This part is the oil reservoir of a salon chair's foot pump, and also the column that carries the chair. Heights are from its lower end.

It stands between two shoulders 166 mm apart, each 83.5 mm across. A spigot of 80.4 mm enters each end: 12 mm long below, 14 mm above. Each spigot has an O-ring of 2 mm cord in a groove with a 77.3 mm root, 4 to 6.7 mm from the shoulder below and 6.3 to 9 mm above.

Two tie bolts press the shoulders together with 24 kN in all. A push on the chair's back adds up to 472 N m of bending at the lower end. The oil inside is not under pressure.

Between 88 and 149 mm a spring reaches 39.65 mm from the axis. Outside, the neighbours leave a bore of 83.8 mm. Yearly need: 1,500.

The neighbours leave room for a wall between 39.65 and 41.9 mm radius, and bending wants the metal as far out as possible. I take drawn precision tube in E355 steel, 83 mm outside and 80 mm inside, which clears the spring by 0.35 mm.

The drawn bore is left as it is except at the ends. There it is bored to 80.5 mm for 15 mm, which covers both spigots and gives the seals a true surface. The 2 mm cord is squeezed into 1.6 mm. A short cone, 2.2 mm long and opening to 81.6 mm at the face, leads the O-rings in. The rings stand 81.3 mm across in their grooves, so a cone to 81.1 mm would be 0.2 mm too small, and the edge of the face could nick them. A cord at its upper limit of 2.08 mm stands 81.46 mm across, and the spigot's play of 0.1 mm in the bore brings that to 81.56 mm, which the cone still clears.

That cone makes the end face the weakest section, with 181 mm² and a section modulus of 3,693 mm³. Clamping gives 24,000 / 181 = 133 MPa and bending 472,000 / 3,693 = 128 MPa, so 261 MPa against a yield of 355. The faces are turned square, since they carry the clamping force.

The model, in CadQuery:

```python
"""Housing tube."""

import cadquery as cq

HOUSING_D, HOUSING_BORE, HOUSING_SEAT, HOUSING_SEAT_L = 83, 80, 80.5, 15  # drawn tube, bored at both ends for the seals
BLOCK_Z = 50
BLOCK_STEP = 22
HEAD_Z = 224
HEAD_STEP = 14
HOUSING_L = HEAD_Z + HEAD_STEP - BLOCK_Z - BLOCK_STEP


def turned(*profile):
    """A round body about Z, from its outline as (diameter, z)."""
    return (
        cq.Workplane("XZ")
        .polyline([(d / 2, z) for d, z in profile])
        .close()
        .revolve(360, (0, 0, 0), (0, 1, 0))
    )


end = [(HOUSING_D, 0), (HOUSING_SEAT + 1.1, 0), (HOUSING_SEAT, 2.2), (HOUSING_SEAT, HOUSING_SEAT_L), (HOUSING_BORE, HOUSING_SEAT_L + 1)]  # the cone's mouth clears the O-rings, 81.3 across

result = turned(*end, *[(d, HOUSING_L - z) for d, z in reversed(end)])
```
